Each driven wheel of a small robotic mower hangs on its gearbox's shaft. This part holds the gearbox in the plastic body and keeps water out.

Measured outward from the gearbox's face, in mm:
- Gearbox: body 36 across, pilot 22 × 2.5, four M3 threads 8 deep on a circle of 28, at 45°.
- Shaft: 12, turning at 60 rpm, with a standard seal 12 × 19 × 5.
- Body: bore 46 with its outer face at 6; a seat 49.2 across and 2.7 deep for an O-ring 46 × 2; four holes for 3.5 tapping screws on a circle of 58, at 45°.
- The wheel's hub, 17.5 across, turns from 13 outward, its ribs from 15, inside a rim of 84 bore.

Loads: 4.5 N·m of reaction at peak, and 80 N across the shaft at 21. Wet grass and splashing; water must not pass the shaft, the gearbox or the body's bore. 8,000 a year.

Four leak paths meet in this part: the shaft, the gearbox, the body's bore and the gearbox's screw holes. The sealing faces of the first three are round and coaxial. That suits turning from bar, with the eight holes drilled afterwards. Aluminium 6061-T6 holds the gearbox's pilot accurately and doesn't creep under the screws as plastic would.

A spigot of 45.85 mm centres it in the body's bore. The O-ring there has a gap of (49.2 − 45.85) / 2 = 1.68 mm, a squeeze of 16 %. A sleeve reaches 3.5 mm back over the gearbox, with a groove 38.4 mm across. A 1.5 mm cord in it is squeezed to 1.2 mm, by 20 %. The shaft seal sits in a 19 mm bore from outside.

The four M3 holes run through to the gearbox's face, so water that creeps under a bare screw head can pass the pilot and reach the gearbox's bearing, behind the shaft seal. Each M3 screw is therefore fitted with a ring of silicone sealant under its head. The silicone is a neutral-curing one, which doesn't attack aluminium, and it is renewed whenever a screw has been out.

The plate is 68 mm across and 4 mm thick, and its outer face lies at 10 mm. That leaves 5 mm for screw heads before the wheel's ribs. At peak torque each M3 screw takes 4.5 / (4 × 0.014) = 80 N, and each body screw 39 N. Short chamfers lead in the pilot, seal and gearbox.

The part in build123d (millimetres):

```python
"""Drive flange."""

import math
from build123d import *

SLIGHT = math.tan(math.radians(0.6))  # default draft of posts(); all holes in this part are straight
MID_CLEAR = 3.9
GEAR_FACE_X = 86
GEAR_PILOT = 22
GEAR_PILOT_H = 2.5
GEAR_PCD = 28
PORT_D = 46
PORT_X = 92
FLANGE_D, FLANGE_T, FLANGE_PCD, FLANGE_PLAY = 68, 4, 58, 0.15
SEAL_OD, SEAL_W, SHAFT_CLEAR = 19, 5, 14
SLEEVE_L = 3.5
SLEEVE_BORE = 36.3
SLEEVE_GROOVE = 38.4
SLEEVE_GROOVE_W = 2
UP = (Align.CENTER, Align.CENTER, Align.MIN)
CUT = Mode.SUBTRACT


def rounded(corners):
    """The face inside corners (u, v, radius)."""
    points, runs = [Vector(u, v) for u, v, _ in corners], []
    for k, (point, (_, _, radius)) in enumerate(zip(points, corners)):
        before, after = (point - points[k - 1]).normalized(), (points[(k + 1) % len(points)] - point).normalized()
        half = math.acos(before.dot(after)) / 2
        reach, bulge = radius * math.tan(half), radius * (1 / math.cos(half) - 1)
        runs.append((point - before * reach, point + (after - before).normalized() * bulge, point + after * reach))
    edges = []
    for k, run in enumerate(runs):
        edges.append(Edge.make_line(runs[k - 1][2], run[0]))
        if corners[k][2]:
            edges.append(Edge.make_three_point_arc(*run))
    return Face(Wire(edges))


def section(points):
    """A sketch to revolve about z, from (radius, z) or (radius, z, corner radius)."""
    return Plane.XZ * rounded([(*p, 0)[:3] for p in points])


def posts(places, d, z0, z1, lean=SLIGHT, mode=Mode.ADD):
    """Round bosses or holes, d across at z0 and widening toward z1."""
    wide = d + 2 * abs(z1 - z0) * lean
    with Locations(*[(x, -ahead, min(z0, z1)) for x, ahead, *_ in places]):
        if lean:
            Cone(*((d / 2, wide / 2) if z0 < z1 else (wide / 2, d / 2)), abs(z1 - z0), align=UP, mode=mode)
        else:
            Cylinder(d / 2, abs(z1 - z0), align=UP, mode=mode)


def holes(places, d, z0, z1):
    posts(places, d, z0, z1, 0, CUT)


def around(pcd, start=45):
    """Four places on a bolt circle."""
    return [(pcd / 2 * math.cos(math.radians(start + 90 * k)), pcd / 2 * math.sin(math.radians(start + 90 * k))) for k in range(4)]


FLANGE_SPIGOT = PORT_X - GEAR_FACE_X
FLANGE_L = FLANGE_SPIGOT + FLANGE_T
SLEEVE_GROOVE_Z = -SLEEVE_GROOVE_W - 0.2

spigot, lead_in = (PORT_D - FLANGE_PLAY) / 2, 0.5
with BuildPart() as flange:
    revolve(section([(GEAR_PILOT / 2 + 0.02, lead_in), (GEAR_PILOT / 2 + 0.02 + lead_in, 0), (SLEEVE_BORE / 2, 0), (SLEEVE_BORE / 2, lead_in - SLEEVE_L), (SLEEVE_BORE / 2 + lead_in, -SLEEVE_L),
                     (spigot - 0.6, -SLEEVE_L), (spigot, 1.5 - SLEEVE_L), (spigot, FLANGE_SPIGOT), (FLANGE_D / 2, FLANGE_SPIGOT), (FLANGE_D / 2, FLANGE_L - lead_in),
                     (FLANGE_D / 2 - lead_in, FLANGE_L), (SEAL_OD / 2 + lead_in, FLANGE_L), (SEAL_OD / 2, FLANGE_L - lead_in), (SEAL_OD / 2, FLANGE_L - SEAL_W - 0.3),
                     (SHAFT_CLEAR / 2, FLANGE_L - SEAL_W - 0.3), (SHAFT_CLEAR / 2, GEAR_PILOT_H + 0.3), (GEAR_PILOT / 2 + 0.02, GEAR_PILOT_H + 0.3)]), Axis.Z)
    holes([(0, 0)], SLEEVE_GROOVE, SLEEVE_GROOVE_Z, SLEEVE_GROOVE_Z + SLEEVE_GROOVE_W)
    # The gearbox's screws are sealed under their heads with silicone, as their holes run through from the wet side
    holes(around(GEAR_PCD), 3.4, 0, FLANGE_L)
    holes(around(FLANGE_PCD), MID_CLEAR, 0, FLANGE_L)

result = flange.part
```
